There is a cable opening in the elbow of our robot arm, closed by a plastic cover. Dust and splashing water must stay out (IP54), and the cover is opened for service. You are to design the seal.

Both faces are flat. Seen on the face, the cover's edge is an ellipse with half-axes of 62.5 and 40.9 mm, centred at x = 2, and cut off straight at x = 56.5. Its wall is 2 mm thick. Six M2.5 screws hold it at (−48, ±18), (4, ±36.8) and (51.5, ±18). Around each screw the cover has a Ø8 boss, level with its edge, with a Ø2.9 hole. On the boss stands a round stop, Ø4.4 and 0.7 mm high, which lands on the metal. The opening inside must stay free for plugs and cables.

Each arm has two elbows, so the yearly need is 200.

The stops fix the gap at 0.7 mm. Foam 1 mm thick is therefore squeezed by 30%, as long as the screws don't crush the stops. These are polypropylene, like the cover, with 8.6 mm² each, and at 30 N/mm² they yield under some 260 N. An M2.5 screw gives that at about 0.13 Nm, so the screws are tightened to 0.1 Nm. Closed cells keep water from creeping through. The ring is laser cut from sheet, which suits 200 a year.

The band follows the cover's edge. It starts 0.3 mm inside the outline, so no foam shows, and is 3.7 mm wide. The cover's wall is only 2 mm thick, and the extra width keeps the wall on the foam if the ring is laid a little off.

At each screw the band grows into a Ø9 pad, trimmed at the outline. A Ø4.6 hole in it fits round the stop with 0.1 mm to spare. The six stops so locate the seal while the cover is put on. The rest of the opening stays clear.

The model, in CadQuery:

```python
"""Elbow gasket."""

import math
import cadquery as cq

COVER_END = 56.5
DOME_LONG, DOME_R, DOME_SINK, DOME_SHIFT = 68, 44.5, 17.5, 2
COVER_SCREWS = [(a, side * y) for a, y in ((-48, 18), (4, 36.8), (51.5, 18)) for side in (1, -1)]
COVER_BOSS_R = 4
GASKET_T = 1
GASKET_W = 4
COVER_STOP_R = 2.2


def cover_rim(inset):
    """The cover's outline on the elbow, drawn in by so much."""
    share = math.sqrt(1 - (DOME_SINK / DOME_R) ** 2)
    beyond = cq.Workplane("XY", origin=(COVER_END - inset, 0, 0)).box(
        DOME_LONG, 2 * DOME_LONG, GASKET_T, centered=(False, True, False)
    )
    return (
        cq.Workplane("XY")
        .center(DOME_SHIFT, 0)
        .ellipse(DOME_LONG * share - inset, DOME_R * share - inset)
        .extrude(GASKET_T)
        .cut(beyond)
    )


bosses = cq.Workplane("XY").pushPoints(COVER_SCREWS).circle(COVER_BOSS_R + 0.5).extrude(GASKET_T)
holes = cq.Workplane("XY").pushPoints(COVER_SCREWS).circle(COVER_STOP_R + 0.1).extrude(GASKET_T)

gasket = (
    cover_rim(0)
    .cut(cover_rim(GASKET_W))
    .union(bosses)
    .cut(holes)
    .intersect(cover_rim(0.3))
)

result = gasket
```
